At a robot's wrist a flat bronze link, 2.5 mm thick with 4.5 mm holes, joins a crank to the hand's cross. Each end needs a pivot, 80 in a year.

Crank and cross are aluminium, each with a reamed hole of 4.00 mm, at least 5.5 deep, whose mouth is chamfered 0.3 and so 4.6 across. Take their outer face as zero. The link lies flat before it and must swing freely. A frame's side passes 4 mm in front of that face.

The drive gives 9 N m at its peak on a lever of 17 mm. At 45 degrees of travel only 12 mm of that lever counts, so the pivot takes 750 N. The link swings through 90 degrees, slowly and dry. Once fitted, the pivot must stay put without a nut, as there is no room for one.

With 4 mm of room and 2.5 taken by the link, only a thin head fits. The pin is pressed in from the front: a shank of 4.024 mm, which reaches 5 deep, gives 0.024 of interference in the reamed hole, and a small chamfer starts it straight.

The journal is 4.46 mm across and stands 2.7 out of the face, so the link has 0.04 of play across and 0.2 along. A square step from shank to journal would miss the face: at 4.46 it drops into the 4.6 mouth, 0.07 deep before its edge meets the chamfer, and a hard push can drive it on until the head pinches the link. So a cone of 45 degrees joins the two, from 0.29 to 0.07 below the face. It seats flat in the chamfer and stops the pin at the right depth. A chamfer 0.1 larger or smaller shifts the pin by as much, which still leaves the link 0.1 along and the head 0.2 to the frame. The head is 7 mm across and 1 thick, and ends at 3.7, clear of the frame by 0.3.

The link's middle lies about 1.35 mm off the face, and the shank begins 0.29 below it, at the cone's foot. At 750 N the shank's root then sees 750 x 1.64 / 6.4 = 192 MPa, even if the cone takes no side load. Soft stainless 303 may yield at that, so the bar is cold-drawn, which yields at about 400. Steel on bronze runs dry at this slow swing. All diameters share one axis, so the pin is turned from the bar and needs no finish.

The part in FreeCAD (millimetres):

```python
"""Link pin."""

import FreeCAD as App
import Part
from FreeCAD import Vector

PLAY = 0.04  # taken off a pilot that slides into its bore
PRESS = 0.04  # the pressed shank gets 0.6 of this on its diameter


def turn(*profile):
    """Revolves corners (diameter, z) about z."""
    points = [Vector(d / 2, 0, z) for d, z in profile]
    face = Part.Face(Part.makePolygon(points + points[:1]))
    return face.revolve(Vector(0, 0, 0), Vector(0, 0, 1), 360)


WRIST_LINK = 2.5
MOUTH = 4.6  # across the hole's 45-degree chamfer, in which the pin's cone seats

shank, journal, head = 4 + 0.6 * PRESS, 4.5 - PLAY, WRIST_LINK + 0.2
pin = turn(
    (0, -5),
    (shank - 0.6, -5),
    (shank, -4.7),
    (shank, (shank - MOUTH) / 2),
    (journal, (journal - MOUTH) / 2),
    (journal, head),
    (7, head),
    (7, head + 1),
    (0, head + 1),
)

result = pin
Part.show(result)
```
